Peroxide mist rises through a PVC pipe into a PVC funnel. This piece joins the two.

The pipe is 32 mm outside and 28 mm inside, 584 mm long, and hangs from the joint; its upper end lies 3 mm below the funnel's underside. The funnel's floor is flat there, 2 mm thick, with a 32 mm hole on the pipe's axis and free flat surface out to 35 mm radius.

Mist condenses in the funnel, and all of that liquid must run back down the pipe, with no puddle and no leak outside. The pipe slides through a seal further down, which pulls or pushes on the joint with up to 30 N. The joint is never taken apart. One per robot, 300 robots a year.

Pipe and funnel are both PVC, so a PVC piece can be cemented to each, and it withstands peroxide. It is round throughout, and at 300 a year it is turned and bored from rod.

Below, a socket 32.2 mm wide and 17 mm deep takes the pipe against a shoulder, exactly 3 mm under the funnel. Above, a flange 56 mm across and 4 mm thick lies under the funnel's floor. Each joint has about 1,700 mm² of cement, so 30 N means less than 0.02 MPa.

The drain decides the rest. A short spigot, 31.6 mm across, fills the funnel's hole and ends level with its floor, so no rim holds liquid back. Its 28 mm bore continues the pipe's own, without a ledge on the way down. A 0.5 mm lead-in at the socket's mouth helps the pipe in.

The model, in CadQuery:

```python
"""Duct flange."""

import cadquery as cq

lead_in = 0.5
funnel_t = 2
inner_duct_d = 32
duct_t = 2

r = inner_duct_d / 2
flange = (
    cq.Workplane("XZ")
    .polyline([(r - duct_t, -20), (20, -20), (20, -4), (28, -4), (28, 0), (r - 0.2, 0), (r - 0.2, funnel_t), (r - duct_t, funnel_t)])
    .close()
    .revolve(360, (0, 0, 0), (0, 1, 0))
)

# A bore with a lead-in, sunk into the underside
flange = flange.faces("<Z").workplane(origin=(0, 0, -20)).hole(inner_duct_d + 0.2, 17)
flange = flange.faces("<Z").edges(cq.selectors.RadiusNthSelector(0)).chamfer(lead_in)

result = flange
```
